- Right wall of a tracked carrier's narrow lower hull; it carries one track and one drive. 12 a year.
- Datum: sprocket axis at x = 0, floor at z = 0, x rearward.
- Drive at (0, 437): a 219.8 mm barrel goes in from outside. Its O-ring stands at 221 mm and seals in a ring behind the wall, so the wall mustn't touch it. Twelve M10 on a 240 mm circle, first at 15°, peak torque 1,300 N m.
- Three 64 mm bars pass through at (-208, 360), (210, 400) and (375, 342). Together they bring up to 19 kN, which acts in the track's middle, 122 mm outside the middle of this wall. The left wall stands 312 mm away, middle to middle.
- Hull skin: front at x = -500, where a 10 mm plate passes in front of the wall above z = 632; chin from (-500, 365) to (-387, 300); belly at z = 300 as far as x = 470. There it steps up to z = 380, over a braking resistor in a niche between the side walls, and runs on through (750, 380) to (770, 439). The walls shut the niche's sides, with a free lower edge through (640, 300) and (750, 380).
- Upper floor, outside the wall, at z = 632; it dips to z = 546 at x = -336, under a round cover, and arches up to z = 680 over the sprocket. From (192, 632) a battery box follows: its floor falls 18.5° rearward, and its front leans rearward by the same angle. An equipment tray lies at z = 700.
- All neighbours are aluminium. IP67, rubble outside, low mass.

The wall has to join aluminium skins and bars without a leak, so I make it of weldable 5052 plate and laser the outline. The load hangs outside the wall and levers against the left one, so a single bar taking the whole 19 kN presses here with 19,000 × (312 + 122) / 312 = 26,400 N. At 10 mm, that is still only 26,400 / (64 × 10) = 41 MPa on its hole.

The outline follows the skins, covers the side of the resistor's niche and runs up to z = 693, above the floor's arch and just under the tray. The bar holes are routed to 64.2 mm, which leaves welding play. The drive opening is 222 mm, half a millimetre clear of the O-ring all round, with a 1 mm chamfer outside. It is bored, and its twelve 11 mm holes drilled, after welding, when the wall has stopped moving. Between opening and screw holes 3.5 mm remains. The threads sit in the ring behind, because 10 mm of aluminium is short for an M10.

The exposed outer edge is rounded to 4 mm and the inner one broken by 0.4 mm. Six panels are sunk 1.5 mm into the outer face.

The model, in FreeCAD:

```python
"""Lower side right.

X and Y are the vehicle's x and z. The inner face lies at Z = 0 and the outer one at Z = -10; the left wall is drawn first, with its outer face at Z = 10, and then mirrored.
"""

import math
import FreeCAD as App
import Part
from FreeCAD import Vector

CLEAR = {3: 3.4, 4: 4.5, 5: 5.5, 6: 6.6, 8: 9, 10: 11, 12: 13.5, 20: 21, 30: 33}
BREAK = 0.4  # of cut edges that a hand meets
WELD_PLAY = 0.2
WALL, SKIN, SKIN_BEND, WALL_BEND = 10, 6, 10, 15
NOSE_X, BELLY_Z, SPONSON_Z = -500, 300, 632
CHIN_Z, CHIN_ANGLE = 365, 30
TAIL_FOOT, TAIL_KNEE = (640, BELLY_Z), (750, 380)
WALL_TOP = 693
EDGE_R, PANEL_DEPTH, PANEL_R = 4, 1.5, 12
MOUNTS = [(-208, 360), (210, 400), (375, 342)]
BAR_D = 64
BOX_AT, BOX_TILT = (192, SPONSON_Z), 18.5
DRIVE_AT = (0, 437)
BARREL_D = 220
DRIVE_PCD = 240
DRIVE_SCREWS = 12
BARREL_WAY = BARREL_D + 2


def polar(radius, degrees, about=(0, 0)):
    return about[0] + radius * math.cos(math.radians(degrees)), about[1] + radius * math.sin(math.radians(degrees))


def circle_of(diameter, count, start=0, about=(0, 0)):
    return [polar(diameter / 2, start + 360 * i / count, about) for i in range(count)]


def outline(points, radius=0):
    """A face through corners (x, y) or (x, y, radius)."""
    corners = []
    for i, p in enumerate(points):
        before, after = points[i - 1], points[(i + 1) % len(points)]
        at = Vector(p[0], p[1], 0)
        a = (at - Vector(before[0], before[1], 0)).normalize()
        b = (Vector(after[0], after[1], 0) - at).normalize()
        size = p[2] if len(p) > 2 else radius
        half = a.getAngle(b) / 2
        back = size * math.tan(half)
        middle = at + (b - a).normalize() * (size / math.cos(half) - size)
        corners.append((at - a * back, middle, at + b * back))
    edges = []
    for (start, middle, end), (following, _, _) in zip(corners, [*corners[1:], corners[0]]):
        if (end - start).Length > 1e-6:
            edges.append(Part.Arc(start, middle, end).toShape())
        if (following - end).Length > 1e-6:
            edges.append(Part.LineSegment(end, following).toShape())
    return Part.Face(Part.Wire(edges))


def flat_face(part, z):
    """The largest flat face at that height."""
    return max((f for f in part.Faces if abs(f.CenterOfMass.z - z) < 1e-4), key=lambda f: f.Area)


def rim_of(part, z):
    """The outer edges of the largest flat face at that height."""
    return flat_face(part, z).OuterWire.Edges


def rounds_of(part, diameter, *heights):
    """The circular edges of that diameter at those heights."""
    return [
        e for e in part.Edges
        if isinstance(e.Curve, Part.Circle)
        and abs(2 * e.Curve.Radius - diameter) < 1e-4
        and any(abs(e.Curve.Center.z - z) < 1e-4 for z in heights)
    ]


def in_box(x, z):
    """A place on the vehicle's side, in the box's frame."""
    dx, dz, tilt = x - BOX_AT[0], z - BOX_AT[1], math.radians(BOX_TILT)
    return dx * math.cos(tilt) - dz * math.sin(tilt), dx * math.sin(tilt) + dz * math.cos(tilt)


def box_front(z):
    return BOX_AT[0] + (z - BOX_AT[1]) * math.tan(math.radians(BOX_TILT))


def box_floor(x):
    return BOX_AT[1] - (x - BOX_AT[0]) * math.tan(math.radians(BOX_TILT))


NOSE_R, BELLY_R = WALL_BEND + WALL, SKIN_BEND + SKIN
CHIN_FOOT = polar((CHIN_Z - BELLY_Z) / math.sin(math.radians(CHIN_ANGLE)), -CHIN_ANGLE, (NOSE_X, CHIN_Z))
TAIL_L = in_box(*TAIL_KNEE)[0]


def sink_panels(side, panels):
    pockets = []
    for panel in panels:
        floor = outline(panel, PANEL_R).translated(Vector(0, 0, WALL - PANEL_DEPTH))
        pockets.append(floor.extrude(Vector(0, 0, PANEL_DEPTH)))
    side = side.cut(pockets)
    face = flat_face(side, WALL)
    rims = [e for w in face.Wires if not w.isSame(face.OuterWire) for e in w.Edges]
    return side.makeChamfer(BREAK, rims)


def hole(diameter, at):
    return Part.makeCylinder(diameter / 2, WALL + 2, Vector(at[0], at[1], -1))


def make_lower_side_left():
    sill, below = BELLY_Z + 27, lambda x: (x, box_floor(x) - 32)
    keel = lambda e: e.CenterOfMass.y < min(CHIN_Z + 140, box_floor(e.CenterOfMass.x) - 1)
    panels = [
        [(-470, 385), (-375, sill), (-338, sill), (-338, 508), (-385, 512), (-470, 560)],
        [(-315, sill), (-268, sill), (-268, 420), (-150, 440), (-150, 600), (-215, 600), (-250, 520), (-315, 508)],
        [(-125, 540), (-60, 590), (62, 590), (62, 650), (-60, 650), (-125, 615)],
        [(85, 570), (150, 470), (272, 470), below(272), below(200), (85, 630)],
        [(295, 420), (370, 400), (445, 410), below(445), below(295)],
        [(435, sill), (625, sill), (700, 382), below(700), below(468), (468, 392), (435, 375)],
    ]
    side = outline([
        (NOSE_X + WALL, WALL_TOP),
        (NOSE_X + WALL, SPONSON_Z),
        (NOSE_X, SPONSON_Z),
        (NOSE_X, CHIN_Z, NOSE_R),
        (*CHIN_FOOT, BELLY_R),
        (*TAIL_FOOT, BELLY_R),
        (*TAIL_KNEE, BELLY_R),
        polar(TAIL_L, -BOX_TILT, BOX_AT),
        BOX_AT,
        (box_front(WALL_TOP), WALL_TOP),
    ]).extrude(Vector(0, 0, WALL))
    side = side.makeFillet(EDGE_R, [e for e in rim_of(side, WALL) if keel(e)])
    side = side.makeChamfer(BREAK, [e for e in rim_of(side, 0) if keel(e)])  # free beside the resistor's niche
    side = sink_panels(side, panels)
    holes = [hole(BARREL_WAY, DRIVE_AT)]
    holes += [hole(CLEAR[10], at) for at in circle_of(DRIVE_PCD, DRIVE_SCREWS, 15, DRIVE_AT)]
    holes += [hole(BAR_D + WELD_PLAY, at) for at in MOUNTS]
    side = side.cut(holes)
    return side.makeChamfer(1, rounds_of(side, BARREL_WAY, WALL))


left = make_lower_side_left()

result = left.mirror(Vector(0, 0, 0), Vector(0, 0, 1))
Part.show(result)
```
